Under the work table of a screwdriving robot, a fixed dust strip runs along the axis, and the moving carriage below it must be joined to the table above. From the carriage's flat top and the centre line, the strip is 92 wide, its skirts hang down to 7 up and its top is at 21, while the table's underside lies 30 up. The carriage is 80 wide, with M5 threads at ±32 across and ±28 along and two 5 mm pins, one round and one diamond, at ±32 across; the table brings M5 screws at ±55 across and ±30 along and has 5 mm holes at ±55 for a like pair of pins, which is pressed into the joining piece. It carries 10 kg of work and 40 N of thrust up to 93 mm off centre at 600 mm/s, and the table must return to its place after removal. Yearly need: 400.

The strip can't be cut, so the joint has to go round it: a U of aluminium, milled from plate in two set-ups.

Its floor has only 7 mm between carriage and skirts. I make it 6 mm and leave 1 mm free. The channel is 96 mm wide, which gives 2 mm beside the strip, and the ears are 14 mm thick to hold the M5 threads. With the work centred, the worst load on one ear is 50 + 20 + 40 x 93 / 110 = 104 N. It acts 15 mm outside the carriage's edge and puts about 3 MPa in the floor, so the thin floor is safe.

The piece is 94 mm long, enough for both screw patterns. Two 5 mm holes below and two above take the locating pins, so the table should come back without being taught again.

CAD program (build123d, mm):

```python
"""Saddle. Passes under the cover strip and rises on both sides of it to the table."""

from build123d import *

def pair(apart, middle=0):
    return (middle - apart / 2, middle + apart / 2)


def grid(firsts, seconds):
    return [(a, b) for a in firsts for b in seconds]


PITCH = {3: 0.5, 4: 0.7, 5: 0.8, 6: 1.0, 8: 1.25}
CLEARANCE = {3: 3.4, 4: 4.5, 5: 5.5, 6: 6.6, 8: 9}
TABLE_DOWEL = 5
TABLE_DOWEL_IN = 10
SADDLE = (124, 94, 30)
SADDLE_FLOOR, SADDLE_EAR = 6, 14
SADDLE_SCREWS, SADDLE_DOWELS = grid(pair(64), pair(56)), grid(pair(64), [0])
TABLE_SCREWS, TABLE_DOWELS = grid(pair(110), pair(60)), grid(pair(110), [0])
WAYS = {"+X": (1, 0, 0), "-X": (-1, 0, 0), "+Y": (0, 1, 0), "-Y": (0, -1, 0), "+Z": (0, 0, 1), "-Z": (0, 0, -1)}
SINKING = (Align.CENTER, Align.CENTER, Align.MAX)
CUT = Mode.SUBTRACT


def seats(way, level, spots=((0, 0),)):
    """Places on the face that looks toward `way` at `level`; each spot gives the other two coordinates in the order x, y, z."""
    axis = "XYZ".index(way[1])
    across = WAYS["+Y" if axis == 0 else "+X"]
    return [Location(Plane((*spot[:axis], level, *spot[axis:]), x_dir=across, z_dir=WAYS[way])) for spot in spots]


def patch(firsts, seconds, radius=0, mode=Mode.ADD):
    """A rectangle of a sketch, from edge to edge."""
    size = (abs(firsts[1] - firsts[0]), abs(seconds[1] - seconds[0]))
    with Locations((sum(firsts) / 2, sum(seconds) / 2)):
        RectangleRounded(*size, radius, mode=mode) if radius else Rectangle(*size, mode=mode)


def bore(places, d, depth, lead_in=0):
    with Locations(*places):
        Cylinder(d / 2, depth, align=SINKING, mode=CUT)
        if lead_in:
            Cone(d / 2, d / 2 + lead_in, lead_in, align=SINKING, mode=CUT)


def clearance(places, screw, depth):
    bore(places, CLEARANCE[screw], depth)


def tapped(places, screw, depth, blind=True):
    """A thread at its major diameter; a blind one has its core hole drilled on by 2.5 pitches."""
    bore(places, screw, depth)
    if blind:
        bore(places, screw - PITCH[screw], depth + 2.5 * PITCH[screw])


wide, long, high = SADDLE
with BuildPart() as saddle:
    with BuildSketch(Plane.XZ):
        patch(pair(wide), (0, high))
        patch(pair(wide - 2 * SADDLE_EAR), (SADDLE_FLOOR, high), mode=CUT)
    extrude(amount=long / 2, both=True)
    clearance(seats("+Z", SADDLE_FLOOR, SADDLE_SCREWS), 5, SADDLE_FLOOR)
    bore(seats("+Z", SADDLE_FLOOR, SADDLE_DOWELS), TABLE_DOWEL, SADDLE_FLOOR)
    tapped(seats("+Z", high, TABLE_SCREWS), 5, 12)
    bore(seats("+Z", high, TABLE_DOWELS), TABLE_DOWEL, TABLE_DOWEL_IN)

result = saddle.part
```
